Design the driven pulley for a lathe spindle. One V belt, section A or SPA, gives two speeds at least 1.5 to 1 apart; the motor will carry the same steps reversed, so the belt length stays the same.

The shaft is 41.98 mm, with a shoulder at its front end as datum. An 8 mm wide key stands 3 mm proud from 4 to 32 mm. Spanner flats begin at 45 mm and must stay free. The bed lies 100 mm below the axis. Two M6 x 10 set screws are to hold the pulley, one on the key and one on the shaft, reachable with the belt off and never touching it.

Torque is 15 N m in both directions, belt pull 500 N, speed up to 2,600 rpm. 600 a year.

Datum diameters of 90 and 118 mm give (118/90)² = 1.72 between the speeds, and 90 mm is as small as an SPA belt should bend. The rims are 100 and 128 mm, the larger clearing the bed by 36 mm and running at 17.4 m/s.

Iron is sand cast as a blank; the grooves are turned from the solid so that they run true. They are 11 mm wide at the datum line, with 34 degree flanks, and 16 mm deep. Each step takes 22.5 mm, so the whole ends at 45 mm, where the flats begin.

The set screws sit in the smaller groove's floor, 34 mm from the axis. The one on the key ends level with the floor and the other 3 mm below it, both clear of the belt. The keyway is broached through. Key force is 15 N m over 21 mm, about 710 N. The pulley is balanced last.

The model, in OpenSCAD:

```openscad
// Pulley.

$fn = 192;
eps = 0.01;

PULLEY_DS = [100, 128];
STEP_W = 22.5;
DATUM_W = 11;
DATUM_DEPTH = 5;
GROOVE_DEPTH = 16;
GROOVE_SLOPE = tan(34 / 2);
GROOVE_EDGE = 1;
RIM = (STEP_W - DATUM_W) / 2 - DATUM_DEPTH * GROOVE_SLOPE;
FLANK = GROOVE_DEPTH * GROOVE_SLOPE;
SEAT_D = 42;
HUB_L = 43;
DISH_D = 80;
KEY_W = 8;
KEYWAY_DEPTH = 3.3;
HUB_SCREW = 6;
HUB_SCREWS = [0, 90];  // angles: one on the key, one on the seat

// Section of a V-groove with chamfered edges, as (radius, height).
module groove(d) {
    low = RIM;
    high = STEP_W - RIM;
    floor_r = d / 2 - GROOVE_DEPTH;
    polygon([[d / 2, low], [floor_r, low + FLANK], [floor_r, high - FLANK], [d / 2, high]]);
    polygon([
        [d / 2 + eps, low - GROOVE_EDGE - eps],
        [d / 2 - GROOVE_EDGE - (high - low) / 2, (low + high) / 2],
        [d / 2 + eps, high + GROOVE_EDGE + eps]
    ]);
}

// Half section of the turned piece, as (radius, height).
module profile() {
    difference() {
        for (k = [0 : len(PULLEY_DS) - 1])
            translate([0, k * STEP_W])
                square([PULLEY_DS[k] / 2, STEP_W]);
        for (k = [0 : len(PULLEY_DS) - 1])
            translate([0, k * STEP_W])
                groove(PULLEY_DS[k]);
        // seat
        translate([-eps, -eps])
            square([SEAT_D / 2 + eps, 2 * STEP_W + 2 * eps]);
        // dish
        translate([-eps, HUB_L])
            square([DISH_D / 2 + eps, 2 * STEP_W - HUB_L + eps]);
    }
}

module pulley() {
    difference() {
        rotate_extrude()
            profile();
        // keyway
        translate([0, -KEY_W / 2, -eps])
            cube([SEAT_D / 2 + KEYWAY_DEPTH, KEY_W, HUB_L + 2 * eps]);
        // hub screws
        for (angle = HUB_SCREWS)
            rotate([0, 0, angle])
                translate([0, 0, STEP_W / 2])
                    rotate([0, 90, 0])
                        cylinder(d = HUB_SCREW, h = PULLEY_DS[0] / 2);
    }
}

pulley();
```
